- Carries three inductive sensors that tell a grinder's control where its table is.
- Datum: a point on the bed's flat top ledge; x along the table, y toward it, z up.
- Bed: M6 threads at x ±48, y −20. The ledge's front edge is at y −47.
- Table dogs pass with their faces at y 15, on two tracks: z 16 to 40 and z 50 to 72.
- Sensors: M12 × 1, body reaching 16.5 mm past the lock nut's seat; they see steel within 2 mm. Two belong on the upper track at x −36 and 28, one on the lower at x −4.
- The gap must be adjustable and stay as set through vibration and coolant splash.
- 20 a year.

The sensors see only 2 mm, so the plate has to hold a gap of about 1.5 mm without trembling. An angle of 3 mm mild steel, laser-cut and folded once, is stiff enough at 75 mm high and 120 mm wide. It is powder coated against the coolant.

The foot reaches 32 mm toward the operator and has two 6.6 mm holes for the M6 screws, where a key gets at them from above. The upright's rear face is 15 mm from the passing dogs.

The sensor holes are tapped M12 × 1 in the sheet itself. Turning a sensor moves it 1 mm a turn, and one lock nut on the front fixes it. With the nut on its seat the tip stands at y 13.5, which gives the 1.5 mm gap. Two holes lie 61 mm up, in the middle of the upper track, and one 24 mm up, within the lower.

The model, in build123d:

```python
"""Switch plate."""

import math
from build123d import *

X, Y, Z = Vector(1, 0, 0), Vector(0, 1, 0), Vector(0, 0, 1)
ADD, CUT = Mode.ADD, Mode.SUBTRACT
PITCH = {3: 0.5, 4: 0.7, 5: 0.8, 6: 1, 8: 1.25, 10: 1.5, 12: 1.75, 16: 2}
CLEARANCE = {3: 3.4, 4: 4.5, 5: 5.5, 6: 6.6, 8: 9, 10: 11, 12: 13.5}
COUNTERBORE = {3: 6.5, 4: 8, 5: 10, 6: 11, 8: 15, 10: 18, 12: 20}
CAP_HEAD = {3: (5.5, 2.5), 4: (7, 3), 5: (8.5, 4), 6: (10, 5), 8: (13, 6), 10: (16, 8), 12: (18, 10)}  # across, key
BUTTON_HEAD = {3: (5.7, 1.65, 2), 4: (7.6, 2.2, 2.5), 5: (9.5, 2.75, 3), 6: (10.5, 3.3, 4)}  # across, high, key
HEXAGON = {6: (10, 4, 5.2), 8: (13, 5.3, 6.8), 10: (16, 6.4, 8.4), 12: (18, 7.5, 10.8)}  # flats, head, nut
CAP = "ISO4762"
BUTTON = "ISO7380"
HEX = "ISO4017"
SENSOR_THREAD = (12, 1)
SHEET = 1.5  # covers and guards


def facing(at, way, across=None):
    """A place whose z points along way, and whose x points along across."""
    way = Vector(way)
    return Plane(at, x_dir=across or (Y * way.X if abs(way.X) > 0.99 else X), z_dir=way).location


def grid(xs, ys, zs):
    """Every point with one of these x, y and z."""
    xs, ys, zs = [v if isinstance(v, (tuple, list, range)) else [v] for v in (xs, ys, zs)]
    return [(x, y, z) for x in xs for y in ys for z in zs]


def both(half, middle=0):
    return (middle - half, middle + half)


def polar(radius, angle, centre=(0, 0)):
    return (centre[0] + radius * math.cos(math.radians(angle)), centre[1] + radius * math.sin(math.radians(angle)))


class Screws:
    """Like screws of one joint: places under their heads, the way the heads look, and the grip down to the tapped face."""

    def __init__(self, kind, d, length, way, grip, places):
        self.kind, self.d, self.length, self.way, self.grip, self.places = kind, d, length, way, grip, places
        self.standard = f"{kind} M{d}x{length}"

    def seats(self, frame=Location(), down=0):
        return [frame * facing(at, self.way) * Pos(0, 0, -down) for at in self.places]

    def clear(self, frame=Location(), sunk=0):
        """Drills the clearance holes, with counterbores if the heads are sunk."""
        r, wide = CLEARANCE[self.d] / 2, COUNTERBORE[self.d] / 2
        top = [(0, r), (0, wide), (sunk, wide), (sunk, 0)] if sunk else [(0, r), (0, 0)]
        sink([(-self.grip, 0), (-self.grip, r), *top], self.seats(frame))

    def tap(self, frame=Location(), through=0):
        add(self.tapped(frame, through), mode=CUT)

    def tapped(self, frame, through=0):
        """The tapped holes, through a wall, or blind: two pitches past the tip, and drilled two more."""
        r, pitch = self.d / 2, PITCH[self.d]
        deep = through or math.ceil(self.length - self.grip + 2 * pitch)
        core = [(-deep, 0)] if through else [(-deep, r - pitch / 2), (-deep - 2 * pitch, r - pitch / 2), (-deep - 2 * pitch, 0)]
        return holes([(0, 0), (0, r), (-deep, r), *core], self.seats(frame, self.grip))

    def piece(self):
        return make_screw(self.kind, self.d, self.length)

    def copies(self, *frames):
        return copies(self.piece(), [seat for frame in frames for seat in self.seats(frame)])


SWITCH_PLATE_SCREWS = Screws(CAP, 6, 16, Z, 3, grid(both(48), -20, 3))
SWITCHES = [facing((x, -3, z), -Y) for x, z in ((-36, 61), (28, 61), (-4, 24))]  # wheel clear of the dresser, table out; wheel at the diamond


def copies(piece, places, frame=Location()):
    return [frame * place * piece for place in places]


def outline(points):
    """A sketch through the corners (u, v) or (u, v, radius)."""
    area = sum(a[0] * b[1] - b[0] * a[1] for a, b in zip(points, [*points[1:], points[0]]))
    with BuildSketch() as sketch:
        Polygon(*[p[:2] for p in (points if area > 0 else points[::-1])], align=None)
        for u, v, *radius in points:
            if radius and radius[0]:
                fillet(sketch.vertices().sort_by_distance((u, v, 0))[0], radius[0])
    return sketch.sketch


def prism(shape, axis, span, mode=ADD):
    """Extrudes corners or a sketch over a span of an axis; (u, v) are (y, z) on X, (x, z) on Y and (x, y) on Z."""
    plane = Plane.YZ if axis is X else Plane.XZ if axis is Y else Plane.XY
    sketch = outline(shape) if isinstance(shape, list) else shape
    extrude(Pos(axis * min(span)) * plane.location * sketch, amount=abs(span[1] - span[0]), dir=axis, mode=mode)


def turn(profile, axis=Z, mode=ADD, at=(0, 0, 0)):
    """Revolves the corners (place along the axis, radius[, fillet]) about the axis through at."""
    plane = Plane(at, x_dir=axis, z_dir=Y if axis is Z else Z)
    revolve(plane.location * outline(profile), Axis(at, axis), mode=mode)


def steps(start, *lands, hole=0, edge=0):
    """A turned profile from start: each land is (diameter, where it ends); edge chamfers both ends."""
    points, place = [], start
    for d, end in lands:
        points, place = [*points, (place, d / 2), (end, d / 2)], end
    if edge:
        first, last = points[0][1], points[-1][1]
        points = [(start, first - edge), (start + edge, first), *points[1:-1], (place - edge, last), (place, last - edge)]
    return [(start, hole / 2), *points, (place, hole / 2)]


def holes(profile, places):
    with BuildPart() as hole:
        turn(profile)
    return copies(hole.part, places)


def sink(profile, places):
    """Cuts a stepped hole at each place."""
    add(holes(profile, places), mode=CUT)


def hexagon(flats, axis, span, mode=ADD, centre=(0, 0)):
    prism([polar(flats / math.sqrt(3), 60 * k, centre) for k in range(6)], axis, span, mode)


def fold(points, axis, span, t=SHEET):
    """Sheet bent with an inside radius of t: the points follow one face, and the metal lies to their left."""
    ways = [(Vector(*b) - Vector(*a)).normalized() for a, b in zip(points, points[1:])]
    near, far = [], []
    for point, a, b in zip(points, [ways[0], *ways], [*ways, ways[-1]]):
        bend, other = a.cross(b).Z, Vector(*point) + Z.cross(a + b) * (t / (1 + a.dot(b)))
        radii = (0, 0) if abs(bend) < 1e-6 else (2 * t, t) if bend > 0 else (t, 2 * t)
        near.append((*point, radii[0]))
        far.append((other.X, other.Y, radii[1]))
    prism(near + far[::-1], axis, span)


def make_screw(kind, d, length):
    with BuildPart() as screw:
        shank = [(-length, 0), (-length, 0.4 * d), (0.1 * d - length, d / 2), (0, d / 2)]
        if kind == CAP:
            across, key = CAP_HEAD[d]
            turn([*shank, (0, across / 2), (0.9 * d, across / 2), (d, 0.45 * across), (d, 0)])
            hexagon(key, Z, (0.45 * d, d), CUT)
        elif kind == BUTTON:
            across, high, key = BUTTON_HEAD[d]
            turn([*shank, (0, across / 2), (0.15 * high, across / 2), (0.65 * high, 0.39 * across), (high, 0.25 * across), (high, 0)])
            hexagon(key, Z, (0.4 * high, high), CUT)
        else:
            turn([*shank, (0, 0)])
            if kind == HEX:
                hexagon(HEXAGON[d][0], Z, (0, HEXAGON[d][1]))
            else:
                hexagon(d / 2, Z, (-0.4 * d, 0), CUT)
    return screw.part


with BuildPart() as bracket:
    fold([(-32, 0), (0, 0), (0, 75)], X, both(60), 3)
    sink(steps(-3, (SENSOR_THREAD[0], 0)), SWITCHES)
    SWITCH_PLATE_SCREWS.clear()

result = bracket.part
```
